- Closes the front of a lab robot's column, which holds a mains supply and electronics.
- Heights are from the base's top, widths from the column's middle.
- It lies on two flat flanges, from 249 to 279 mm on each side. They hold M4 nuts at 257 mm, 78 and 230 mm high.
- A cover's underside is 305.5 mm high.
- A rubber kerb, 5 mm high, stands against the panel's back. Panel and kerb must overlap to keep deck spills out.
- IEC 61010-1: metal here is earthed. A lead with an M4 ring terminal and a nut with a 10 mm flange is joined inside.
- A trim strip, 14 mm high, lies along the front of the foot from 127 mm left to 167 mm right. It should hide the earth point.
- Wiped with 70% ethanol. Make 300 a year.

A flat cover on four screws needs no bends. I laser cut it from 1.5 mm 5052 sheet and powder coat it.

It is 528 mm wide, so each side overlaps its flange by 15 mm. The lower edge stands 1 mm above the base, and the kerb behind rises 4 mm past that edge. The top edge runs straight at 304 mm, 1.5 mm under the cover. Nothing has to pass there, so it has no notch: one only 4 mm deep would leave an opening of 4 + 1.5 = 5.5 mm into the column, where splashes or a loose wire can get in to the electronics and the mains supply.

The screw holes are 4.5 mm for M4, which gives 0.25 mm of play all round.

Paint insulates, so the earth point is a pad of 16 mm masked on the back, with an M4 clinch stud in a 4 mm hole. The stud is 100 mm left of the middle and 11 mm high. There the trim strip hides its end, and the nut's flange clears the kerb by 11 - 5 - 5 = 1 mm.

The part in FreeCAD (millimetres):

```python
"""Front panel."""

import FreeCAD as App
import Part
from FreeCAD import Vector

BACK = Vector(0, 1, 0)
SKIN = 1.5
BASE_TOP = 46
FACE_Y = 136
COLUMN_TOP = 351
PANEL_HALF = 264
CLEARANCE = {4: 4.5}

top = COLUMN_TOP - 1
bottom = BASE_TOP + 1
panel = Part.makeBox(2 * PANEL_HALF, SKIN, top - bottom, Vector(-PANEL_HALF, FACE_Y, bottom))

# Panel screws
holes = [Part.makeCylinder(CLEARANCE[4] / 2, SKIN, Vector(x, FACE_Y, z), BACK) for x in (-257, 257) for z in (124, 276)]
holes.append(Part.makeCylinder(4 / 2, SKIN, Vector(-100, FACE_Y, BASE_TOP + 11), BACK))  # M4 clinch stud behind the strip

result = panel.cut(holes)
Part.show(result)
```
